Design the bar by which a hand moves both levers of a two-pole circuit breaker at once.
- Each lever ends in a head 16 mm wide. The heads are centred 9 mm either side of the breaker's middle, so 2 mm is free between them.
- Measured from its centre, a head is 4.3 mm high, has a flat 1.85 mm in front, and has square shoulders 0.8 mm behind. The neck behind the shoulders is 3.1 mm thick.
- The bar goes on last, from the front, without tools or loose pieces, and must not slide sideways.
- The levers swing 82° about an axis 12.2 mm behind the heads' centres, starting 45° below straight ahead. The case reaches up to 7 mm in front of that axis, and a closed door 29 mm in front.
- The breaker is 36 mm wide, with neighbours on both sides.
- A finger pushes up or down with at most 40 N, 10,000 times, at -5 to 40 °C.
- 1,000,000 a year.

The bar has to snap over two heads that are wider than the necks behind them, so its jaws must stretch. Polyamide without glass does that; a glass-filled grade would be likely to crack. It is injection moulded and drawn both ways from its middle.

The body is a 6.7 mm round with a cavity that follows the heads with 0.05 play at the middle. That leaves jaws 1.15 thick at the middle, which the draft thins to 0.85 at the ends. The mouth is 3.2 at the middle, and its lips catch 0.3 to 0.5 behind each shoulder. The cavity's front flat and the lips together keep the bar from rolling on the heads when the finger pushes.

A web 1.9 wide stands in the 2 mm between the heads and stops the bar sliding sideways. It is only 2.4 high, 1.2 either side of the centre, so that it stands on the cavity's front wall alone and leaves the jaws free. A web of the cavity's full height, 4.4, would tie the jaws together right beside the heads, where each lip must open by almost 0.5; there the lips would be crushed instead of springing. At 34 long the bar covers both heads, save for the top of the right one's last 2.5, which a notch leaves bare, and stays 1 inside each side of the breaker. A fin 2.6 thick gives the finger its hold; it reaches 5.3 from the centre at mid-length and about 4 toward the ends.

CAD program (build123d, mm):

```python
"""Tie bar."""

from build123d import *

DRAFT = 0.5
PITCH = 18
HALF = PITCH / 2
NECK = 1.55
HEAD_R, HEAD_FLAT, HEAD_HALF, BARB = 2.15, 1.85, 8, 0.8
BAR_R, BAR_HALF, FIN, GRIP, GRIP_HALF = 3.35, 17, 4, 5.3, 10.5


def level(z):
    return Plane.XY.offset(z)


def block(x0, y0, x1, y1, mode=Mode.ADD):
    with Locations(((x0 + x1) / 2, (y0 + y1) / 2)):
        Rectangle(abs(x1 - x0), abs(y1 - y0), mode=mode)


def extrude_drafted(*amounts, mode=Mode.ADD):
    """Extrudes the sketch along Z by each amount, narrowing by the mould's draft."""
    solids = []
    for prism in extrude(amount=1, mode=Mode.PRIVATE).solids():
        section = prism.faces().sort_by(Axis.Z)[0]
        for amount in amounts:
            solid = Solid.extrude(section, (0, 0, amount))
            sides = [face for face in solid.faces() if abs(face.normal_at().Z) < 0.5]
            solids.append(solid.draft(sides, Plane(section.center(), z_dir=(0, 0, amount)), DRAFT))
    add(solids, mode=mode)


def head_section(clearance=0, mode=Mode.ADD):
    with BuildSketch(mode=Mode.PRIVATE) as head:
        Circle(HEAD_R + clearance)
        block(HEAD_FLAT + clearance, -3, 3, 3, mode=Mode.SUBTRACT)
        block(-BARB - clearance, -HEAD_R - clearance, 0, HEAD_R + clearance)  # barbs for the tie bar
        for side in (1, -1):
            block(-3, side * (NECK + clearance), -BARB - clearance, side * 3, mode=Mode.SUBTRACT)
    add(head.sketch, mode=mode)


with BuildPart() as bar:
    with BuildSketch():
        Circle(BAR_R)
        block(0, -1.9, GRIP + 1, 0.7)
        block(-4, -4, -2, 4, mode=Mode.SUBTRACT)
        block(-4, -NECK - 0.05, 0, NECK + 0.05, mode=Mode.SUBTRACT)  # its lips snap behind the toggles' heads
        head_section(0.05, Mode.SUBTRACT)
    extrude_drafted(BAR_HALF, -BAR_HALF)
    with BuildSketch(Plane.XZ):  # the fin swells to a finger grip
        with BuildLine():
            ThreePointArc((FIN, GRIP_HALF), (GRIP, 0), (FIN, -GRIP_HALF))
            Polyline((FIN, -GRIP_HALF), (FIN - 0.1, -BAR_HALF), (8, -BAR_HALF), (8, BAR_HALF), (FIN - 0.1, BAR_HALF), (FIN, GRIP_HALF))
        make_face()
    extrude(amount=BAR_R, both=True, mode=Mode.SUBTRACT)
    with BuildSketch():  # web between the two heads, on the front wall alone, so that the jaws can spring
        block(0, -1.2, 2.1, 1.2)
    extrude(amount=HALF - HEAD_HALF - 0.05, both=True)
    with BuildSketch(level(-BAR_HALF)):  # notch at its right end
        block(-3, 1.5, 2, 4)
    extrude(amount=2.5, mode=Mode.SUBTRACT)

result = bar.part
```
